The staff's touch screen on a robot's head needs a front frame. Datum: the centre of the display's front glass, z toward the viewer.

The display is 236 x 149 mm and 4.5 mm thick. Its picture, 224 x 126 mm, must stay visible. The display is taped to your part from behind with 0.5 mm foam, 3.5 mm wide, along its edge.

A back plate, 244.2 x 168.2 x 2.5 mm, closes the case. Its front face lies at z -10.5, and it has 3.4 mm holes at (±100, ±80.5). A ledge on the plate, within the display's outline, backs the display through a second foam tape and takes the push of fingers. Your part must cover the plate's edge. The head's face behind is 276 mm wide, and nothing may overhang it.

People press the screen with fingers and wipe it with wet cloths. We need 2,000 a year.

The frame is a shallow ABS tray with a window, 250 x 174 mm outside and 16 mm deep. Its sides reach back to z -13, level with the back plate's rear, so the plate's edge disappears inside. With 2.5 mm walls the plate has 0.2 to 0.4 mm of room all round.

The window is 228 x 141 mm. It shows the whole picture and still laps the glass by 4 mm on every side, enough for the 3.5 mm tape. Its edges open toward the viewer.

Four bosses behind the face take tapping screws through the plate's holes, so no screw shows in front. They stand beyond the glass, close to the long walls, and a 2 mm rib ties each to its wall.

Injection moulding gives all this in one shot. The sides taper about 1.4 degrees for release, and the front edge has a 1 mm chamfer. A small pip sits on the lower edge.

CAD program (build123d, mm):

```python
"""Screen bezel. Its origin lies 21 mm behind the centre of the display's front glass; z points toward the viewer."""

import math
from functools import cache
from build123d import *

CORNERS = ((1, -1), (-1, -1), (-1, 1), (1, 1))
Z = Vector(0, 0, 1)
ON_FACE = (Align.CENTER, Align.CENTER, Align.MIN)


def tan(a):
    return math.tan(math.radians(a))


def four(x, y):
    return [(i * x, j * y) for i, j in CORNERS]


DRAFT = 1
BOSS = {2.9: (5.8, 2.3), 3.5: (7, 2.8)}  # outside and pilot for tapping screws
CASE = (250, 174)
CASE_H = 24
CASE_T = 16
CASE_WALL = 2.5
CASE_WINDOW = (228, 141)
CASE_PIP = (95, 5, 3)  # x, diameter, height
BEZEL_SCREWS = four(100, 80.5)
RIB_T = 1.5


def facing(at, way):
    """A place whose z points that way."""
    return Plane(at, z_dir=way).location


def polygon(points, rounds=()):
    """rounds: (number of the corner, radius)."""
    with BuildSketch() as outline:
        Polygon(*points, align=None)
        for k, r in rounds:
            fillet(outline.vertices().sort_by_distance((*points[k], 0))[0], r)
    return outline.sketch


def lofted(*sections, ruled=True):
    """A solid through (plane, sketch) sections."""
    with BuildPart() as body:
        loft([(plane * outline).face() for plane, outline in sections], ruled=ruled)
    return body.part


def rounded(width, length, r):
    with BuildSketch() as outline:
        RectangleRounded(width, length, r)
    return outline.sketch


def slab(plan, *rows, on=Plane.XY):
    """A solid through rounded rectangles; a row is a height and how far it lies inside the plan."""
    return lofted(*[(on.offset(z), rounded(plan[0] - 2 * t, plan[1] - 2 * t, plan[2] - t)) for z, t in rows])


def pin(at, way, d, length, draft=0):
    """A round pin from a point, widening by its draft."""
    with BuildPart() as body:
        with Locations(facing(at, way)):
            if draft:
                Cone(d / 2, d / 2 + length * tan(draft), length, align=ON_FACE)
            else:
                Cylinder(d / 2, length, align=ON_FACE)
    return body.part


def bosses(tips, way, length, screw):
    return [pin(at, way, BOSS[screw][0], length, DRAFT / 1.5) for at in tips]


def pilots(tips, way, depth, screw):
    return [pin(Vector(at) - way, way, BOSS[screw][1] + 0.12, depth + 1, -DRAFT / 1.8) for at in tips]


def rib(a, b, root, tip, t=RIB_T):
    """An upright rib from a to b in plan, between two heights."""
    a, b = Vector(a), Vector(b)
    place, thin = Plane((a + b) / 2, b - a, Z), 2 * abs(tip - root) * tan(DRAFT / 1.5)
    ends = [[(i * ((b - a).length - less) / 2, j * (t - less) / 2) for i, j in CORNERS[::-1]] for less in (0, thin)]
    return lofted((place.offset(root), polygon(ends[0])), (place.offset(tip), polygon(ends[1])))


@cache
def bezel_body(t=0):
    return slab((*CASE, 4), (CASE_H - CASE_T - bool(t), t), (CASE_H - t, t + 0.4))


BACK_TOP = CASE_H - CASE_T + CASE_WALL


def bezel_window():
    return slab((*CASE_WINDOW, 1.5), (CASE_H - CASE_WALL - 1, 0.3), (CASE_H + 1, -0.9))


tips = [(*p, BACK_TOP) for p in BEZEL_SCREWS]
with BuildPart() as bezel:
    add(bezel_body())
    chamfer(bezel.edges().group_by(Axis.Z)[-1], 1)
    add(bezel_body(CASE_WALL), mode=Mode.SUBTRACT)
    add(bosses(tips, Z, CASE_H - BACK_TOP - 1, 2.9))
    add([rib((x, y + math.copysign(2, y)), (x, math.copysign(CASE[1] / 2 - 1.5, y)), CASE_H - 2, BACK_TOP + 1, 2) for x, y in BEZEL_SCREWS])
    add(pilots(tips, Z, CASE_H - CASE_WALL - BACK_TOP, 2.9), mode=Mode.SUBTRACT)
    add(bezel_window(), mode=Mode.SUBTRACT)
    add(pin((CASE_PIP[0], -CASE[1] / 2, CASE_H - CASE_T), Z, CASE_PIP[1], CASE_PIP[2], -3))

result = bezel.part
```
